Between a robot's tool flange and its vacuum gripper sits one adapter. The gripper is built on a bench and must go on and off quickly. Origin: the centre of the flange's face, z up.

- Flange above, ISO 9409-1-125-6-M10: an 80 mm recess, 8 mm deep; six M10 threads on a 125 mm circle, the first at 30°; a 10 mm dowel at (62.5, 0) standing 12 mm out. Its rim is 148 mm across.
- Gripper below: two beams along x, 45 mm wide, centred at y ±80, with M8 threads in their tops at x ±100.
- A grease plug in the flange's centre must stay reachable from below.
- A hose bracket hangs on the +y side, on two M6 screws at x 30 and 50.
- Load: 94 kg centred 400 mm down, and the gripper's own 36 kg, this mount included, centred some 120 mm down, at up to 15 m/s² sideways.
- It counts against the payload. 300 a year.

Six screws from below fix the mount to the flange, and four from above hang the gripper on it, so the two joints never share a screw. The M8 holes lie 128 mm from the centre, well outside the flange's rim, where a key reaches them.

Weight counts, so it is milled from 6061 plate: 250 × 205 mm, 25 mm thick, ending flush with the beams' outsides. Sideways the load and the gripper make (94 × 0.4 + 36 × 0.12) × 15 = 629 N m, or 3.93 kN between the beams 160 mm apart. Half the weight of both adds 0.64 kN, which makes 4.6 kN, and two M8 screws carry that easily.

The M10 heads sink 11 mm into the underside, clear of the beams' level. A 79.96 mm spigot, 5 mm high, centres the mount in the recess. The dowel only has to stop it turning, so it enters a slot 10.04 × 11 mm that points at the centre. A 10 mm hole leads to the grease plug, and two M6 threads in the edge take the bracket.

The part in build123d (millimetres):

```python
"""Gripper mount."""

import math
from typing import NamedTuple
from build123d import *

COARSE = {3: 0.5, 4: 0.7, 5: 0.8, 6: 1, 8: 1.25, 10: 1.5, 12: 1.75, 16: 2, 20: 2.5}  # ISO 261 pitches
CLEAR = {3: 3.4, 4: 4.5, 5: 5.5, 6: 6.6, 8: 9, 10: 11, 12: 13.5, 16: 17.5, 20: 22}  # ISO 273, medium
SLIP = 0.04  # on the diameter, where a spigot slides into its bore


class Holes(NamedTuple):
    """Like holes that start on a face, whose z points out of the metal."""
    face: Plane
    points: list
    d: float  # drilled or reamed size
    depth: float  # of the full diameter
    tap: float = 0
    pitch: float = 0
    thread: float = 0  # tapped length
    sink: tuple = ()  # counterbore: diameter, depth
    reamed: bool = False


class Bore(NamedTuple):
    """A milled round seat; with no depth, a faced pad."""
    face: Plane
    d: float
    depth: float = 0
    cored: float = 0  # the hole that is there already
    lead: float = 0  # lead-in chamfer
    stock: float = 0  # metal above the face
    boss: float = 0  # what stays standing in the middle


class Pocket(NamedTuple):
    """A milled rectangle with round corners."""
    face: Plane
    long: float
    wide: float
    corner: float
    depth: float = 0
    stock: float = 0


def polar(radius, angle):
    return radius * math.cos(math.radians(angle)), radius * math.sin(math.radians(angle))


def ring(circle, count, start=0.0, about=(0, 0)):
    return [tuple(Vector(about) + Vector(polar(circle / 2, start + 360 * k / count)))[:2] for k in range(count)]


def four(x, y, about=(0, 0)):
    return [(about[0] + i * x, about[1] + j * y) for i, j in ((1, 1), (-1, 1), (-1, -1), (1, -1))]


def rect(long, wide, corner, about=(0, 0)):
    return [(*p, corner) for p in four(long / 2 - corner, wide / 2 - corner, about)]


def top(z, at=(0, 0)):
    return Plane((*at, z), x_dir=(1, 0, 0), z_dir=(0, 0, 1))


def under(z, at=(0, 0)):
    return Plane((*at, z), x_dir=(1, 0, 0), z_dir=(0, 0, -1))


def far(t, at=(0, 0)):
    return Plane((at[0], -t, at[1]), x_dir=(1, 0, 0), z_dir=(0, 1, 0))


def clear(face, points, size, depth, sink=()):
    return Holes(face, points, CLEAR[size], depth, sink=sink)


def tapped(face, points, size, thread, pitch=0.0, depth=0.0):
    pitch = pitch or COARSE[size]
    return Holes(face, points, round(size - pitch + 0.001, 1), depth or math.ceil(thread + 2.5 * pitch), size, pitch, thread)


DOWEL, DOWEL_L = 10, 24


def dowel_slot(face, depth=DOWEL_L / 2 + 1):
    """The pilot centres the joint and the dowel only clocks it."""
    return Pocket(face, DOWEL + 1, DOWEL + SLIP, 4.5, depth)  # it points at the pilot


FLANGE_PILOT = (80, 8)
FLANGE_BOLTS = ring(125, 6, 30)
FLANGE_DOWEL = [(62.5, 0)]
MOUNT, MOUNT_T, MOUNT_CORNER, MOUNT_SPIGOT = (250, 205), 25, 15, 5
BEAM_Y = 80
MOUNT_BOLTS = four(100, BEAM_Y)
MOUNT_FACE = Bore(top(0), 340, stock=MOUNT_SPIGOT, boss=FLANGE_PILOT[0] - SLIP)
MOUNT_HOLES = clear(under(-MOUNT_T), FLANGE_BOLTS, 10, MOUNT_T, (17.5, 11))
MOUNT_BEAM_HOLES = clear(top(0), MOUNT_BOLTS, 8, MOUNT_T)  # the gripper is built on the bench, and hangs on these four screws from above
BRACKET_BOLTS = [(-10, 0), (10, 0)]
MOUNT_BRACKET_THREADS = tapped(far(-MOUNT[1] / 2, (40, -MOUNT_T / 2)), BRACKET_BOLTS, 6, 13)
MOUNT_DRAIN = Holes(under(-MOUNT_T), [(0, 0)], 10, MOUNT_T + MOUNT_SPIGOT)  # the way to the wrist's drain plug
MOUNT_DOWEL = dowel_slot(top(0, *FLANGE_DOWEL))


def belt(corners, inset=0.0, z=0.0):
    """The outline round corners (x, y, radius), listed against the clock; a hollow corner has a negative radius."""
    rounds = [(Vector(x, y, z), r - inset) for x, y, r in corners]
    if len(rounds) == 1:
        return Wire.make_circle(rounds[0][1], Plane(rounds[0][0]))
    runs = []
    for (a, ra), (b, rb) in zip(rounds, rounds[1:] + rounds[:1]):
        way, sine = (b - a).normalized(), max(-1, min(1, round((ra - rb) / (b - a).length, 9)))
        out = way * sine + Vector(way.Y, -way.X) * math.sqrt(1 - sine * sine)
        runs.append((a + out * ra, b + out * rb, out))
    edges = []
    for (_, start, out), (end, onward, _) in zip(runs[-1:] + runs[:-1], runs):
        edges.append(Edge.make_tangent_arc(start, Vector(-out.Y, out.X), end))
        if (onward - end).length > 0.001:
            edges.append(Edge.make_line(end, onward))
    return Wire(edges)


def prism(corners, z0, z1, inset=0.0):
    return Solid.extrude(Face(belt(corners, inset, z0)), Vector(0, 0, z1 - z0))


def spun(points):
    """A solid of revolution about z through (diameter, z)."""
    return Solid.revolve(Face(Wire.make_polygon([(d / 2, 0, z) for d, z in points])), 360, Axis.Z)


def cutters(feature):
    """What the machine takes away for a feature."""
    f = feature
    if isinstance(f, Pocket):
        return [f.face * prism(rect(f.long, f.wide, f.corner), -f.depth, f.stock + 0.2)]
    if isinstance(f, Bore):
        mouth = [(f.d, -f.lead), (f.d + 2 * f.lead, 0), (f.d + 2 * f.lead, 0.2)] if f.lead else [(f.d, f.stock + 0.2)]
        return [f.face * spun([(f.boss, -f.depth), (f.d, -f.depth), *mouth, (f.boss, mouth[-1][1])])]
    outline = [(0, -f.depth - 0.3 * f.d), (f.d, -f.depth)]
    if f.tap:
        outline = [*outline, (f.d, -f.thread), (f.tap, -f.thread)] if f.depth > f.thread else [outline[0], (f.tap, -f.thread)]
    if f.sink:
        outline += [(f.d, -f.sink[1]), (f.sink[0], -f.sink[1])]
    hole = spun([*outline, (outline[-1][0], 0.2), (0, 0.2)])
    return [f.face.location * Pos(*p) * hole for p in f.points]


def machine(*features):
    """Cuts the features from the part that is being built."""
    for feature in features:
        add(cutters(feature), mode=Mode.SUBTRACT)


with BuildPart() as mount:
    add(prism(rect(*MOUNT, MOUNT_CORNER), -MOUNT_T, MOUNT_SPIGOT))
    machine(MOUNT_FACE)
    chamfer(mount.edges().group_by(Axis.Z)[-1], 1)
    machine(MOUNT_HOLES, MOUNT_BEAM_HOLES, MOUNT_BRACKET_THREADS, MOUNT_DOWEL, MOUNT_DRAIN)

result = mount.part
```
